Two taped coils on a steel core, about 0.95 kg together, must not rattle front to back in their plastic case. Between each coil's face and the case wall there is a gap of 1.3 mm once the case is closed, and this part fills it. The coil's flat face is 17 mm wide and 131 mm long. One part sits on the front and one on the back of each coil, so 80,000 are used a year. They are fitted by hand before the case closes, and live at up to about 70 °C. Closing the case by hand should stay easy.

The gap varies with moulding and winding, so the filler has to be soft. Silicone foam stands the heat. It is die cut from 2 mm self-adhesive sheet and stuck on before assembly. In a 1.3 mm gap it is squeezed by 0.7 mm, about a third, which leaves travel both ways for tolerance.

The pad measures 12 x 80 mm and stays inside the coil's 17 mm flat. At a third squeezed this foam presses with about 0.03 MPa, so one pad gives 0.03 x 960 = 29 N. Two pads share each side, 58 N in all, against a weight of 9.3 N. The closing force is low enough for clamping by hand while the case is glued. The corners have a 1 mm radius.

The model, in CadQuery:

```python
"""Pad. Stuck on a coil and drawn at its free thickness; closing the shells squeezes it by a third."""

import cadquery as cq

PAD_L = 80
PAD_W = 12
PAD_T = 2
CUT_R = 1
length = PAD_W
width = PAD_L
radius = CUT_R
thickness = PAD_T

result = (
    cq.Workplane("XY")
    .rect(length, width)
    .extrude(thickness)
    .edges("|Z")
    .fillet(radius)
)
```
